Turning this piece pushes a follower 5.5 mm down to open a switch's contacts. On the shaft axis, with zero at the underside of the piece's disc, the follower's top lies at −5.5 mm and carries two opposite lobes 5.5 mm high, at 12.2 to 15.3 mm radius: each a 24° ramp, then a 24° land centred on the x axis. A star wheel above turns 110° anticlockwise. Its 13 mm hub and two dogs, 24° wide and 11.5 mm in radius at 55° and 235°, reach down to +1.4 mm. The star must lead by 25° both ways; the follower starts at 40° of the star and is fully down at 64°. A 12 mm bearing lies between −15.5 and −13 mm. An 8 × 5 mm shaft passes through freely. A welded contact causes 500 N of thrust and 7.7 N·m. Two pads of the fixed cover then back the piece's rim from above: they end at +4.2 mm, lie at 14 to 16.5 mm radius and are 20° wide, from 0° and from 180°. Build 50,000 a year, greased.

Acetal slides well on the polyamide follower, and moulding forms the helical ramps for nothing extra.

With 25° of lag, the cam has turned 15° when the follower must start, and it has 24° for the 5.5 mm. At 13.75 mm mean radius that is a 44° ramp. Two opposite lobes keep the thrust central. Their lands are 60° long: the cam can be thrown on from 85° to about 111°, and at the far end half of each follower land is still backed.

The disc is 4 mm thick. A seat 2.65 mm deep takes the star's hub, with slots for the dogs that are 26° wider than they are. At 9 mm radius, 7.7 N·m puts about 430 N on each dog's face of 4.8 × 2.6 mm, or 34 MPa.

A 12 mm journal runs down into the bearing, with a bore from 9.7 mm that clears the shaft's corners.

The part in CadQuery (millimetres):

```python
"""Cam. It turns freely round the shaft; z = 0 is the underside of its disc."""

import math

import cadquery as cq

DRAFT = 0.5
PLAY = 0.2
THIN = 2
BODY_H = 33.5
STROKE = 4.5
WEAR = 1
LAG = 25
RAMP_RS, RAMP_START, RAMP_ANGLE, LAND, CAM_LAND, DISC_T = (12, 15.5), 15, 24, 12, 60, 4  # thrown on through its play, the cam still stands on its land
FOLLOWER_T = 4
SPINDLE_D = 12
SPINDLE_BORE = 9.7
STAR_HUB_D = 13
STAR_SINK = 2.6
DOG_R = 11.5
DOG_HALF = 12
STOP_ANGLE = 55
LIFT = STROKE + WEAR
DECK_TOP = BODY_H + THIN
FOLLOWER_Z = DECK_TOP + LIFT + 0.5
CAM_Z = FOLLOWER_Z + FOLLOWER_T + LIFT
SHAFT_Z = DECK_TOP + PLAY
ORIGIN, X_AXIS, Z_AXIS = (0, 0, 0), (1, 0, 0), (0, 0, 1)


def level(z):
    return cq.Workplane("XY", origin=(0, 0, z))


def sector(plane, radii, start, end):
    def at(r, angle):
        return r * math.cos(math.radians(angle)), r * math.sin(math.radians(angle))

    inner, outer = radii
    middle = (start + end) / 2
    return (
        plane.moveTo(*at(inner, start))
        .lineTo(*at(outer, start))
        .threePointArc(at(outer, middle), at(outer, end))
        .lineTo(*at(inner, end))
        .threePointArc(at(inner, middle), at(inner, start))
        .close()
    )


def ramps(land):
    """Two lobes, each a helical ramp up to a flat land on the x axis."""
    foot, r = -LAND - RAMP_ANGLE, sum(RAMP_RS) / 2
    height = LIFT + 1
    lean = height * math.tan(math.radians(2))
    section = [
        (RAMP_RS[0], -height),
        (RAMP_RS[1], -height),
        (RAMP_RS[1] - lean, 0),
        (RAMP_RS[0] + lean, 0),
    ]
    helix = cq.Wire.makeHelix(LIFT * 360 / RAMP_ANGLE, LIFT, r)
    ramp = cq.Workplane("XZ").polyline(section).close().sweep(cq.Workplane(obj=helix), isFrenet=True)
    flat = (
        cq.Workplane("XZ", origin=(0, 0, LIFT))
        .polyline(section)
        .close()
        .revolve(land, (0, 0, 0), (0, 1, 0))
        .rotate(ORIGIN, Z_AXIS, RAMP_ANGLE)
    )
    above = level(0).rect(4 * RAMP_RS[1], 4 * RAMP_RS[1]).extrude(2 * LIFT)
    lobe = ramp.union(flat, tol=1e-3).intersect(above).rotate(ORIGIN, Z_AXIS, foot)
    return lobe.union(lobe.rotate(ORIGIN, Z_AXIS, 180))


foot = SHAFT_Z + PLAY - CAM_Z
slope = math.tan(math.radians(DRAFT))

# disc, journal and bore
body = (
    cq.Workplane("XZ")
    .polyline([
        (SPINDLE_BORE / 2, foot),
        (SPINDLE_D / 2 + foot * slope, foot),
        (SPINDLE_D / 2, 0),
        (RAMP_RS[1] + PLAY, 0),
        (RAMP_RS[1] + PLAY - DISC_T * slope, DISC_T),
        (SPINDLE_BORE / 2 + (DISC_T - foot) * slope, DISC_T),
    ])
    .close()
    .revolve(360, (0, 0, 0), (0, 1, 0))
)

lobes = (
    ramps(CAM_LAND)
    .rotate(ORIGIN, X_AXIS, 180)
    .rotate(ORIGIN, Z_AXIS, -RAMP_START - RAMP_ANGLE - 2 * LAND)
)

# the star's seat
seat = level(DISC_T).circle(STAR_HUB_D / 2 + PLAY).extrude(-STAR_SINK - 0.05)
# its dogs have their play in these, and bear on their floors
dog = sector(
    level(DISC_T), (SPINDLE_D / 2 + PLAY, DOG_R + 2 * PLAY), -DOG_HALF - 1, DOG_HALF + LAG
).extrude(-STAR_SINK - 0.05)
for angle in (STOP_ANGLE, STOP_ANGLE + 180):
    seat = seat.union(dog.rotate(ORIGIN, Z_AXIS, angle))

result = body.union(lobes).cut(seat)
```
